- This part is the fixed axle that a belt tensioner's arm swings on, and the sleeve that the engine's M10 bolt clamps. Heights are from the engine pad.
- Base: aluminium, with a 15 mm socket from 0 to 10 mm and a flat seat round it at 10 mm.
- Bushing: nylon, turning 40° on the axle. Its bore is 24.12 mm at height 10 and narrows evenly to 23.44 at 42.5.
- Front plate: steel, 2.5 mm thick, rear face at 44.5 mm, with a hexagonal hole 15.15 mm across flats. It must never turn or come off.
- The bolt's head must seat 45 to 55 mm ahead of the pad.
- Loads: 25 kN of clamp; 2,900 N from the bushing.
- Greased, but spray reaches the front end.
- Yearly need: 100,000.

Clamp load passes from the bolt's head through this sleeve into the base, and the front plate must be locked for good. A soft steel that can be spread at assembly does both, so I choose C10C, cold formed, pierced and zinc plated.

- The knurled stub is 15.08 mm, a press fit in the socket. It ends 0.5 mm short of the pad, so the 24 mm shoulder presses the base down.
- The journal tapers by 0.6° a side like the bushing's bore, with 0.12 mm of play.
- A hexagonal neck, 15 mm across flats, stops the plate turning. Six lobes, staked out to 9.3 mm radius, hold it on.
- The bore is 10.5 mm, widened to 12 over the front 18 mm. The neck keeps about 81 mm², so it carries 25,000 / 81 = 310 MPa. That is its weakest section.
- The front end stands at 49.5 mm.

The part in CadQuery (millimetres):

```python
"""Pivot. A knurled stub for the base, a journal that tapers like the bushing, and a hexagon for the front plate."""

from math import cos, radians, tan
import cadquery as cq

SOCKET_D = 15
SOCKET_TOP = 10
RECESS_Z = 43
PIVOT_BORE, MOUTH_D, MOUTH_DEPTH = 10.5, 12, 18  # passes the engine's M10 flange bolt
LOBES = 6
STAKE_R = 9.3
STAKE_H = 2.5
FLUTE_R = 3
FLUTE_DEPTH = 1
JOURNAL_D, JOURNAL_TAPER, NECK_R, NECK_AF = 24, 0.6, 8.4, 15
STUB_D, STUB_Z = SOCKET_D + 0.08, 0.5  # over the knurl, which is drawn plain
WASHER_T = 1.5
PLATE_T = 2.5
PLATE_Z = RECESS_Z + WASHER_T
PIVOT_TOP = PLATE_Z + PLATE_T + STAKE_H


def lean(height, angle):
    return height * tan(radians(angle))


def journal_r(z):
    return JOURNAL_D / 2 - lean(z - SOCKET_TOP, JOURNAL_TAPER)


def turned(points):
    """A half section through (r, z) points, revolved about Z."""
    return cq.Workplane("XZ").polyline(points).close().revolve(360, (0, 0, 0), (0, 1, 0))


def stake_head():
    """The six lobes that the pivot's end is spread into."""
    return (
        cq.Sketch()
        .circle(STAKE_R)
        .parray(STAKE_R - FLUTE_DEPTH + FLUTE_R, 180 / LOBES, 360, LOBES)
        .circle(FLUTE_R, mode="s")
        .reset()
        .vertices()
        .filter(lambda v: abs(v.Center().y) > 0.1)
        .fillet(2)
        .reset()
    )


def pivot_neck():
    plate = cq.Workplane("XY", origin=(0, 0, PLATE_Z))
    hexagon = plate.polygon(6, NECK_AF / cos(radians(30))).extrude(PLATE_T)
    return hexagon.intersect(plate.circle(NECK_R).extrude(PLATE_T))


top, step = PIVOT_TOP, PIVOT_TOP - MOUTH_DEPTH
stub, bore, mouth = STUB_D / 2, PIVOT_BORE / 2, MOUTH_D / 2

head = cq.Workplane("XY", origin=(0, 0, PLATE_Z + PLATE_T)).placeSketch(stake_head()).extrude(STAKE_H)

pivot = (
    turned([(0, STUB_Z), (stub - 0.5, STUB_Z), (stub, STUB_Z + 1), (stub, SOCKET_TOP), (journal_r(SOCKET_TOP), SOCKET_TOP),
            (journal_r(PLATE_Z), PLATE_Z - 0.4), (journal_r(PLATE_Z) - 0.4, PLATE_Z), (0, PLATE_Z)])
    .union(pivot_neck())
    .union(head)
    .cut(turned([(0, 0), (bore, 0), (bore, step - 0.5), (mouth, step), (mouth, top - 0.4), (mouth + 0.4, top), (0, top)]))
)

result = pivot
```
